An oil tank on a drill rig stands on four legs over a base plate, with the oil cooler bolted to the plate between them. This part stiffens the plate's long edges, one on each side.

- The plate is 15 thick and 370 wide.
- The legs are 60 square and stand at its corners; along each long edge 896 is free between them.
- The cooler weighs 62 kg and sits near mid-length. When the stand is hoisted by its top, the plate may sag no more than 0.2 mm under it.
- Water valves on the cooler reach out over one edge, from 114 above the plate.
- Across the plate, 230 must stay free between the two edges for the cooler.
- Water drips on it all its life.
- Needed: 120 a year.

Left alone, the plate is too soft. As a beam 956 long with a second moment of 104,000 mm⁴ it sags about 0.5 mm under 62 kg. The edges need depth, not more plate.

A 60 × 40 × 6 box section laid flat adds about 211,000 mm⁴, with its rounded corners allowed for. Two of them bring the sag to about 0.1 mm, even without counting that they are welded to the plate. The 60 mm side matches the legs, so the edge runs on in one line and the room for the cooler stays free. At 40 high it lies well under the water valves.

It is sawn to 896 from S235 section, which welds easily and is strong enough for so small a load. There are no holes and no machining, and the 6 mm wall leaves something for rust.

CAD program (OpenSCAD, mm):

```openscad
// Stand sill, drawn on end: z runs along it from one end, x is its width, and y is up when it lies on the plate.

$fn = 96;

eps = 0.01;
TANK_X = [860, 1876];
STAND_TUBE = 60;

module rectangle(width, height, radius) {
    offset(r = radius)
        square([width - 2 * radius, height - 2 * radius], center = true);
}

module box_section(width, height, wall, length) {
    difference() {
        linear_extrude(length)
            rectangle(width, height, 1.5 * wall);
        translate([0, 0, -eps])
            linear_extrude(length + 2 * eps)
                rectangle(width - 2 * wall, height - 2 * wall, 0.5 * wall);
    }
}

box_section(STAND_TUBE, 40, 6, TANK_X[1] - TANK_X[0] - 2 * STAND_TUBE);
```
